An operator's console is a bottomless box of 1.5 mm stainless sheet, closed from below by a 2 mm plate that lies inside the walls, flush with their lower edge, and carries the console's rubber feet. This part sits inside the front wall and again inside the rear one, 240 pieces a year, so that the plate can be screwed on from below and taken off for wiring. Each wall is straight for 260 mm, and console plus a pressing hand put about 150 N on each piece.

A bent flange on the wall would be the obvious seat for the plate, but the wall is rolled round at its corners and a flange would have to be notched there. A separate strip welded inside is simpler.

It is 304 like the wall, laser-cut from 4 mm plate and tumbled. The thickness is for the thread: M4 gets nearly six turns, so no nuts are needed inside a box full of wiring. Bending is no issue. 150 N at the screws, 14 mm from the wall, on a strip 200 mm long gives about 4 MPa.

At 200 mm the strip stays clear of the rounded corners. It is 22 mm wide, with two M4 holes 160 mm apart. They lie 3 mm off the middle, on the side away from the wall, which puts them 14 mm from it and clear of the weld. It is welded 2 mm above the wall's edge, so that the plate ends flush.

The part in CadQuery (millimetres):

```python
"""Console ledge."""

import cadquery as cq

LEDGE_W = 22
LEDGE_T = 4
LEDGE_L = 200
LEDGE_HOLE = -3
BASE_SCREWS = (-80, 80)

result = (
    cq.Workplane("XY")
    .rect(LEDGE_L, LEDGE_W)
    .extrude(LEDGE_T)
    .pushPoints([(x, LEDGE_HOLE) for x in BASE_SCREWS])
    .circle(4 / 2)
    .cutThruAll()
)
```
